A gear housing with a 0.2 kg motor behind it stands on a 20 mm T-slot crossbar, and this part ties its flat front to the bar's front face; three a year. From the wheel's axis, x to the right, the housing spans x -48 to -2 (to 8 in a round boss about that axis) and rises to 37 mm, the bar's top is 25.5 mm down and its M5 slot 35.5 mm down, the motor's six M3 holes lie on a 31 mm circle about x -26.2 mm (first at 30 degrees), an 11.2 mm bearing flange sits at 0 and a 12 mm washer at x -19.2 mm, and 4 mm pins pass at x -17.5 and -7.5, 20.5 mm above and below. A 6.5 mm sensor passes at (-40, 30) mm, a driver must reach 5.5 mm screw heads from behind at x -40 and 7, 20.5 mm above and below, and a jammed drive twists the housing with 0.67 N m.

The part is flat with many holes, and the load is light, so I laser-cut it from 3 mm acrylic. Two M5 screws, 42 mm apart in the bar's slot, share 0.67 N m as 16 N each, about 1 MPa on the edge of a hole.

The motor's own six screws clamp plate, housing and motor together through 3.4 mm holes, so the housing needs no screws of its own.

This plate must not fight the housing over position. Holes for the flange and washer are 12.6 mm, and those for the pins 4.6 mm, at least 0.6 mm larger than what passes.

The sensor and three of the driver paths get 7.1 mm holes. The fourth screw, at upper right, lies outside a slanted edge that leaves it open. The foot widens to 71 mm along the bar. Corners have a 2 mm radius, because acrylic cracks from sharp ones.

CAD program (CadQuery, mm):

```python
"""Twist plate."""

import math
import cadquery as cq

CLEAR_M3 = 3.4
CLEAR_M5 = 5.5
PROFILE = 20
HALF = PROFILE / 2
SHEET = 3  # thickness of the acrylic
REAR_BAR_Z = 107
MOTOR_OFF = 7
MOTOR_RING = 31
BOSS_D = 12
MODULE = 0.8
PINION_TEETH = 18
WHEEL_TEETH = 30
WHEEL_RISE = 25.5
WHEEL_Z = REAR_BAR_Z + HALF + WHEEL_RISE
PINION_R = MODULE * PINION_TEETH / 2
WHEEL_R = MODULE * WHEEL_TEETH / 2
RACK_LINE = 8.5
RACK_HOLES = (-40, 7)
PINS_X = (-17.5, -7.5)
PIN_D = 4
SENSOR_D = 6.5
SENSOR_AT = (-40, 30)
HOUSING_TOP = 37
PLATE_WING, PLATE_SHOULDER = (20, -10), (1, 14.5)  # ends of the plate's slanted edge, from the wheel's axis
PLATE_FOOT, PLATE_HEEL, PLATE_SCREWS, PLATE_R, PLATE_PLAY = (-57, 14), -48, (-47, -5), 2, 0.6


def polar(radius, angle):
    return radius * math.cos(math.radians(angle)), radius * math.sin(math.radians(angle))


PINION_AT = (-WHEEL_R - PINION_R, 0)
GEARBOX_AT = (PINION_AT[0] - MOTOR_OFF, 0)
GEARBOX_HOLES = [(GEARBOX_AT[0] + x, y) for x, y in (polar(MOTOR_RING / 2, 60 * k + 30) for k in range(6))]
PIN_HOLES = [(x, side * (WHEEL_R + RACK_LINE)) for side in (1, -1) for x in PINS_X]
SCREW_WAYS = [(x, side * (WHEEL_R + RACK_LINE)) for side in (1, -1) for x in RACK_HOLES]  # the racks' screws go in from behind
PLATE_HOLES = [(x, REAR_BAR_Z - WHEEL_Z) for x in PLATE_SCREWS]

bar, (left, right) = REAR_BAR_Z - WHEEL_Z, PLATE_FOOT
plate = (
    cq.Workplane("XY")
    .polyline([(right, bar - HALF), (right, bar + HALF), PLATE_WING, PLATE_SHOULDER, (PLATE_SHOULDER[0], HOUSING_TOP),
               (PLATE_HEEL, HOUSING_TOP), (PLATE_HEEL, PLATE_WING[1]), (left, bar + HALF), (left, bar - HALF)])
    .close()
    .extrude(SHEET)
    .edges("|Z")
    .fillet(PLATE_R)
)
for d, places in ((BOSS_D + PLATE_PLAY, [(0, 0), PINION_AT]), (CLEAR_M3, GEARBOX_HOLES), (PIN_D + PLATE_PLAY, PIN_HOLES), (CLEAR_M5, PLATE_HOLES),
                  (SENSOR_D + PLATE_PLAY, [SENSOR_AT, SCREW_WAYS[0], *SCREW_WAYS[2:]])):
    plate = plate.cut(cq.Workplane("XY").pushPoints(places).circle(d / 2).extrude(SHEET))

result = plate
```
